A toy puppy's rear left leg swings on a shaft and rolls on a free wheel. This is its inner half, which takes the shaft's torque. Yearly need: 100,000. Datum: the swing axis and the toy's centre plane; X down, Y back, Z outward, in mm.
- Hub: a coupler's flat face, 19.2 across, lies at Z 33.5, with a 7.6 square key 1.9 high, centred at X 0.6. Screws 9.5 long pass outward at Y ±6.3 into bosses of the outer half, which end at Z 35.5. The body's wall ends at Z 33.2 and must not rub.
- Outer half: the seam lies at Z 40 down to X 8, rises to Z 50 at X 42, and stays there. The outer half can receive screws at (22, 6) and (51.8, −2.5).
- Wheel: diameter 33, centre (67.7, 9.5, 50), with a 3 mm axle that ends at Z 32. Its inner pole, at Z 34.3, has a socket 6.6 wide with its floor at Z 39.3.
- Loads: 0.6 N m at the hub; 90 N pulling the paw sideways.

The torque enters at the hub, so I start there. A 7.7 mm square hole in the hub's wall takes the coupler's key, and being off centre it allows one position only. If the two screws had to carry the 0.6 N m alone, each would see 0.6 / 0.0126 = 48 N, so the joint has reserve for the torque. The hub's flat face clears the body by 0.3 mm.

The sideways pull is the harder load, and it sets the thickness of the hub's wall. 90 N at the axle, 67.7 mm down, bends the hub with 6.1 N m, so the edge of the coupler's face presses on this wall with 6.1 / 0.0096 = 635 N. That edge lies 6.4 mm from the leg's side wall and 9.6 mm from the line of the screws. In a 2 mm wall, even held fast at both ends, a strip as wide as the face would see 635 × 6.4 × 9.6² / 16² = 1460 N mm, or 1460 / (19.2 × 2² / 6) = 114 MPa, and ABS yields near 40. The hub's wall is therefore 5 mm thick and grows outward, into the leg. Even if it only rests on the side wall and the bosses, the strip then sees 635 × 6.4 × 9.6 / 16 = 2440 N mm, or 2440 / (19.2 × 5² / 6) = 30 MPa. At the line of the screws, where this bending fades out, a recess 3 mm deep takes in the outer half's bosses, so that they can end at Z 35.5 and the 9.5 mm screws reach them.

At the paw, a 6 mm boss stands 4.85 mm inside the wheel's socket and holds 7 mm of axle. The wheel therefore stays in when the hood is bent some way open. The axle bore goes right through, so mould pins can core it from both sides.

The two leg screws sit in wells on this side, where the body and the other leg hide them, with their seats close under the seam so that 6.5 mm screws reach. The material is ABS, injection moulded with 2 mm walls and 5 mm at the hub. The thick wall takes some six times as long to cool and sets the cycle; the gate lies near it, so that its flat face is well packed and sinks less.

The model, in build123d:

```python
"""Rear left inner shell."""

import math
from bisect import bisect
from functools import cache
from itertools import accumulate
from build123d import *

SHOULDER = (3, 0, 80)
SPINE, SPINE_TILT = 80, 3  # shoulder to hip; the hip stands higher
TRACK, WHEEL_R = 100, 16.5
TORSO = Pos(SHOULDER) * Rot(0, -SPINE_TILT, 0)
HIP = tuple((TORSO * Pos(SPINE, 0, 0)).position)
WALL = 2
DRAFT = 0.7
PLAY = 0.15
CLEAR_D = 2.4
BOSS_D = 4.6
WELL_D = 4.8
WELL_TUBE_D = 7.2
SEAT_T = 1.6
FRONT_ROWS = [(-17.5, 0, 0, 40, 40, 2.8, 2, 40), (-12, -12.7, 12.7, 24, 52.5, 2.8, 2, 40), (0, -17.5, 17.5, 19, 55, 2.7, 2, 40),
              (12, -13.5, 17, 26, 55.5, 2.8, 2.4, 41), (24, -9.5, 15, 34.5, 56, 2.9, 3, 44.5), (33, -13, 11.5, 36, 56.5, 2.8, 3.4, 47.5),
              (43, -20.5, 3, 36, 57.5, 2.8, 3.8, 50), (55, -28, -4.5, 37.5, 59, 2.8, 3.8, 50)]
REAR_ROWS = [(-18.5, 0, 0, 40, 40, 2.8, 2, 40), (-13, -13.2, 13.2, 24, 52, 2.8, 2, 40), (0, -18.5, 18.5, 19, 55, 2.7, 2, 40),
             (13, -15, 20.5, 26, 55.5, 2.8, 2.4, 41.5), (24, -8.5, 24, 35, 56, 2.8, 2.6, 44.5), (34, -0.5, 28.5, 37, 56.5, 2.6, 2.6, 47.5),
             (43, 6.5, 30.5, 39, 58, 2.6, 2.6, 50), (50, 6.5, 25, 40, 58, 2.5, 2.5, 50), (58, 3, 17, 42, 57, 2.4, 2.4, 50)]
LEG_FACE, MID = 33.5, TRACK / 2  # the hub's inner face; the wheel's middle plane
LEG_HUB_WALL = 5  # bears the coupler's edge when the paw is pulled sideways
LEG_SEAM = [(-40, 40), (8, 40), (42, MID), (110, MID)]  # X, Z
HOOD_R, HOOD_LIFT = 20, 1.5
HOOD_EDGE = [(-11, -25), (-10, -11), (-8.6, -6.7), (-5, -4.7), (0, -4.1), (3.5, -2.2), (4.1, 1.5), (2.5, 5.2), (-0.3, 11), (1, 25)]  # from the axle
TOE, TOE_D, TOE_L, TOE_SEAT = (-15.9, -12), 6.2, 5.8, 2.1
LEGS = {"front": dict(rows=FRONT_ROWS, axle=(SHOULDER[2] - WHEEL_R, -21), nut=(-9.3, -0.8), bar_end=(14.5, 1.7), knee=(27.4, 0), screw=(18.5, 2.5),
                      rib=[(-2.2, -5.8), (1.1, -6), (7.7, -10), (16, -9.5), (17, -16)], rib_across=(0.7, 0.8), shin_pad=((36, -14), (44, -20))),
        "rear": dict(rows=REAR_ROWS, axle=(HIP[2] - WHEEL_R, 9.5), nut=(-5.8, -3.2), bar_end=(14.8, 9.6), knee=(25, 13.4), screw=(22, 6),
                     rib=[(-16.8, 1.2), (-14.8, 4.1), (-7.9, 7.5), (4.5, 13.3)], rib_across=(0.4, -0.7), shin_pad=None)}
AXLE_BORE = 3.15
WHEEL_HUB_D = 6
POLE_FLOOR = 10.7
COUPLER_HOLE_R = 6.3
COUPLER_FLOOR = 31.7
COUPLER_KEY, KEY_OFFSET = 7.6, 0.6  # off centre, so that a leg fits one way only
PLUG_WINDOW_X, PLUG_WINDOW_W = (-8, -4.3), 5.2  # passes a wheel motor's ZH plug
N20_W = 12
N20_H = 10
N20_GEARS = 9
N20_L = 24
N20_LEAN, N20_OUT, N20_IN = 30, 17.4, 4.5  # from plumb; its front from the axle; inboard of the tread
CAP_PEG_R, CAP_PEG_D = 7.5, 2.6  # from the axle toward the motor
BOTH = (1, -1)


def section(row, side, count):
    """Evenly spaced points on a row's outline: all round, or the half on one side, which leans in from its widest line for draft."""
    x, y0, y1, z0, z1, above, below, mid = row
    fine = []
    for k in range(241):
        turn = math.pi * k / 240 * (side or -2)
        c, s = math.cos(turn), round(math.sin(turn), 9)
        power, high = (above, z1 - mid) if s > 0 else (below, z0 - mid)
        reach = (abs(c) ** power + abs(s) ** power) ** (-1 / power)
        lean = 1 - 0.03 * abs(side * s) * reach
        fine.append(Vector(x, (y0 + y1) / 2 + (y1 - y0) / 2 * c * reach * lean, mid + high * abs(s) * reach))
    run = [0, *accumulate((b - a).length for a, b in zip(fine, fine[1:]))]
    spots = [(min(bisect(run, s := run[-1] * k / count), 240), s) for k in range(count + abs(side))]
    return [fine[i - 1] + (fine[i] - fine[i - 1]) * ((s - run[i - 1]) / (run[i] - run[i - 1])) for i, s in spots]


def even(rows, count):
    """Rows at even steps on a cubic spline through the given ones. An end row without width closes the body round."""
    steps = [math.hypot(b[0] - a[0], math.dist(a[1:5], b[1:5]) / 2) for a, b in zip(rows, rows[1:])]
    rates = [[(v - u) / h for u, v in zip(a, b)] for a, b, h in zip(rows, rows[1:], steps)]
    slopes, tips = [*rates, rates[-1]], [row[1] == row[2] for row in (rows[0], rows[-1])]
    for _ in range(30):
        for k in range(1, len(steps)):
            g, h = steps[k - 1], steps[k]
            slopes[k] = [(3 * (h * p + g * q) - h * u - g * v) / (2 * (g + h)) for p, q, u, v in zip(rates[k - 1], rates[k], slopes[k - 1], slopes[k + 1])]
        for k, near, tip in zip((0, -1), (1, -2), tips):
            slopes[k] = [0 if tip and i in (0, 5, 6, 7) else (3 * p - u) / 2 for i, (p, u) in enumerate(zip(rates[k], slopes[near]))]
    run, out = [0, *accumulate(steps)], []
    first, last = 1.8 * tips[0], run[-1] - 1.8 * tips[1]
    for i in range(count):
        s = first + (last - first) * i / (count - 1)
        k = min(bisect(run, s), len(steps)) - 1
        t, h = (s - run[k]) / steps[k], steps[k]
        out.append([(1 + 2 * t) * (1 - t) ** 2 * a + t * (1 - t) ** 2 * h * p + t * t * (3 - 2 * t) * b + t * t * (t - 1) * h * q
                    for a, b, p, q in zip(rows[k], rows[k + 1], slopes[k], slopes[k + 1])])
    return out


@cache
def rings(rows, inset, side, skirt):
    """The sections of a body, moved inward by inset. A half, or the open end of a whole body, runs on past its rim by skirt."""
    count, stations = 14 if side else 24, min(3 * len(rows), 26)
    grid, out = [section(row, side, count) for row in even(rows, stations)], []
    for i, ring in enumerate(grid):
        points = []
        for j, p in enumerate(ring):
            along = grid[min(i + 1, stations - 1)][j] - grid[max(i - 1, 0)][j]
            across = Vector(0, 0, side * (-1 if j else 1)) if side and j in (0, count) else ring[(j + 1) % len(ring)] - ring[j - 1]
            outward = across.cross(along).normalized() * (side or -1)
            points.append(p - outward * inset - Vector(0, 0, side * skirt * (2 * j / count - 1) ** 6))
        if i in (0, stations - 1):
            row, way = (rows[-1], 1) if i else (rows[0], -1)
            x = sum(p.X for p in points) / len(points) if row[1] == row[2] or side else row[0] + way * skirt
            points = [Vector(x, p.Y, p.Z) for p in points]
        out.append(points)
    return out


def hull(rows, inset=0, side=0, skirt=0):
    """The smooth solid through rows, or its half above (side 1) or below (-1) the widest line."""
    wires = []
    for points in rings(tuple(rows), inset, side, skirt):
        curve = Edge.make_spline(points, periodic=not side, parameters=list(range(len(points) + (not side))))
        wires.append(Wire([curve, Edge.make_line(points[-1], points[0])] if side else [curve]))
    return Solid.make_loft(wires)


def post(at, way, length, d, taper=DRAFT):
    """A boss, pin or hole: d across at its start, widening by taper along way."""
    return Solid.make_cone(d / 2, d / 2 + length * math.tan(math.radians(taper)), length, Plane(at, z_dir=way))


def lead_in(at, way, d):
    """A chamfer of 0.3 at the mouth of a bore that runs along way."""
    return post(Vector(at) - Vector(way) * 0.1, way, 0.5, d + 0.8, -45)


def screw_well(seat, way, depth):
    """Room for a screw's head and its driver, from the seat outward along way, and the hole through the seat."""
    return [post(seat, way, depth, WELL_D, 0.55), post(Vector(seat) - Vector(way) * (SEAT_T + 0.1), way, SEAT_T + 0.2, CLEAR_D)]


def block(xs, ys, z0, z1, r=0, taper=DRAFT, on=Plane.XY):
    """A rib, pad or pocket: the rectangle xs by ys at z0, with corner radius r, widening by taper toward z1."""
    start, size = on.offset(z0), (abs(xs[1] - xs[0]), abs(ys[1] - ys[0]))
    with BuildPart() as pad:
        with BuildSketch(start), Locations((sum(xs) / 2, sum(ys) / 2)):
            RectangleRounded(*size, r) if r else Rectangle(*size)
        extrude(amount=z1 - z0)
        if taper:
            draft([f for f in pad.faces() if abs(f.normal_at().dot(on.z_dir)) < 0.5], Plane(start.origin, z_dir=on.z_dir * (z1 - z0)), -taper)
    return pad.part


def prism(points, z0, z1, on=Plane.XY, smooth=False):
    """A polygon, or a closed curve through the points, drawn from z0 to z1."""
    corners = [on.from_local_coords((u, v, z0)) for u, v in points]
    outline = Wire([Edge.make_spline(corners, periodic=True)]) if smooth else Wire.make_polygon(corners)
    return Solid.extrude(Face(outline), on.z_dir * (z1 - z0))


def about(size, centre=0):
    return centre - size / 2, centre + size / 2


def polar(r, angle):
    return r * math.cos(math.radians(angle)), r * math.sin(math.radians(angle))


N20_PLACE = Pos(*LEGS["front"]["axle"], MID - N20_IN) * Rot(0, 0, 180 - N20_LEAN)  # X runs from the axle up the shin
HUB_SCREWS = [(0, s * COUPLER_HOLE_R) for s in BOTH]


def seam_z(x):
    (x0, z0), (x1, z1) = LEG_SEAM[1:3]
    return z0 + (z1 - z0) * min(max((x - x0) / (x1 - x0), 0), 1)


def past_seam(side, lift=0):
    """All that lies on the other shell's side of a leg's seam."""
    line = [(x, z + side * lift) for x, z in LEG_SEAM]
    return prism([*line, (line[-1][0], MID - side * 60), (line[0][0], MID - side * 60)], -80, 80, Plane.XZ)


def from_axle(leg, point):
    return LEGS[leg]["axle"][0] + point[0], LEGS[leg]["axle"][1] + point[1]


def hood(leg, side, inset):
    centre = *from_axle(leg, (-HOOD_LIFT, 0)), MID
    return Solid.make_sphere(HOOD_R - inset, Plane(centre, x_dir=(0, 0, -side), z_dir=(*polar(1, 160), 0)))


def leg_body(leg, side, inset, skirt=1):
    """The outer (side 1) or inner (-1) half of a leg with its paw hood, solid."""
    with BuildPart() as body:
        add(hull(LEGS[leg]["rows"], inset, side, skirt))
        if side < 0:
            split(bisect_by=Plane.XY.offset(LEG_FACE + inset * LEG_HUB_WALL / WALL))
        add(hood(leg, side, inset))
    return body.part


def wheel_opening(leg, side):
    edge = [from_axle(leg, p) for p in HOOD_EDGE]
    with BuildPart() as opening:
        with BuildSketch(Plane.XY.offset(MID - 3 * side)):
            with BuildLine():
                Spline(*edge)
                Polyline(edge[-1], from_axle(leg, (30, 25)), from_axle(leg, (30, -25)), edge[0])
            make_face()
        extrude(amount=30, dir=(-0.02, 0, side))
    return opening.part


def stroke(a, b, width, z0, z1, taper=DRAFT):
    """A bar with round ends from a to b, its flat face at z0."""
    plane = Plane((*a, 0), x_dir=(b[0] - a[0], b[1] - a[1], 0), z_dir=(0, 0, 1))
    return block((-width / 2, math.dist(a, b) + width / 2), about(width), z0, z1, r=width / 2 - 0.05, taper=taper, on=plane)


def seam_trim(leg, side):
    """What stands out across the seam: the boss of the toe screw, and a pad on the front shin."""
    trim = [post((*from_axle(leg, TOE), MID + side * TOE_L), (0, 0, -side), TOE_L + 1, TOE_D, 2)]
    if LEGS[leg]["shin_pad"]:
        trim.append(stroke(*LEGS[leg]["shin_pad"], 3.6, MID - 1 + side * 4.5, MID - 1 - side * 3, 3))
    return trim


def plug_window():
    return block(PLUG_WINDOW_X, about(PLUG_WINDOW_W), COUPLER_FLOOR - 0.5, LEG_FACE + WALL + 0.5, r=0.5, taper=0)


def n20_cradle():
    """Ribs that the gear motor lies in, and stops at both of its ends."""
    with BuildPart() as cradle:
        add([N20_PLACE * block(about(1.2, N20_OUT + x), (-14, 14), 0, -15) for x in (N20_GEARS - 0.5, N20_L - 3)])
        add([N20_PLACE * block(about(1.2, N20_OUT + x), (-14, 14), -3, -15) for x in (-0.75, N20_L + 0.75)])
        add(N20_PLACE * block((N20_OUT + 1, N20_OUT + N20_L - 1), about(N20_W + 0.1), -N20_H / 2, 1), mode=Mode.SUBTRACT)
    return cradle.part


@cache
def inner_shell(leg):
    size, up, down = LEGS[leg], (0, 0, 1), (0, 0, -1)
    well = *size["screw"], seam_z(size["screw"][0])
    axle, toe = (*size["axle"], MID - POLE_FLOOR - PLAY * (leg == "rear")), from_axle(leg, TOE)  # a front shell's boss seats the wheel cap
    with BuildPart() as room:
        add(leg_body(leg, -1, WALL, 2))
        add([post(well, down, 20, WELL_TUBE_D), post(axle, down, HOOD_R - POLE_FLOOR, WHEEL_HUB_D), post((*toe, MID - 10), up, 13, BOSS_D + 1.4)], mode=Mode.SUBTRACT)
        if leg == "front":
            add(N20_PLACE * block((N20_OUT - 0.1, N20_OUT + N20_GEARS + 0.1), about(N20_W + 0.1), -N20_H / 2, 4))
            add([n20_cradle(), N20_PLACE * post((CAP_PEG_R, 0, N20_IN - 11.2), down, 10, CAP_PEG_D)], mode=Mode.SUBTRACT)
    with BuildPart() as shell:
        add(leg_body(leg, -1, 0))
        add(seam_trim(leg, -1))
        add(past_seam(-1), mode=Mode.SUBTRACT)
        add(room.part, mode=Mode.SUBTRACT)
        add(wheel_opening(leg, -1), mode=Mode.SUBTRACT)
        add(post(well, down, 3, WELL_TUBE_D))
        holes = [*screw_well((*well[:2], well[2] - SEAT_T), down, 20), post((*toe, MID - TOE_SEAT), down, 12, WELL_D - 0.3), post((*toe, MID + 1), down, 4, CLEAR_D)]
        holes += [post((*axle[:2], MID - HOOD_R + WALL / 2), way, HOOD_R - POLE_FLOOR, AXLE_BORE, 0.55) for way in (up, down)]
        holes += [lead_in(axle, down, AXLE_BORE)] + [plug_window()] * (leg == "front")  # a rear leg has no motor
        holes += [post((*at, LEG_FACE - 1), up, 4, CLEAR_D) for at in HUB_SCREWS]
        inside = LEG_FACE + LEG_HUB_WALL + 1
        holes.append(block(about(BOSS_D + 0.6), about(2 * COUPLER_HOLE_R + BOSS_D + 0.6), LEG_FACE + WALL, inside, r=2))  # recess for the outer half's hub bosses
        add([*holes, block(about(COUPLER_KEY + 0.1, KEY_OFFSET), about(COUPLER_KEY + 0.1), LEG_FACE - 1, inside, r=1, taper=0)], mode=Mode.SUBTRACT)
    return shell.part


result = inner_shell('rear')
```
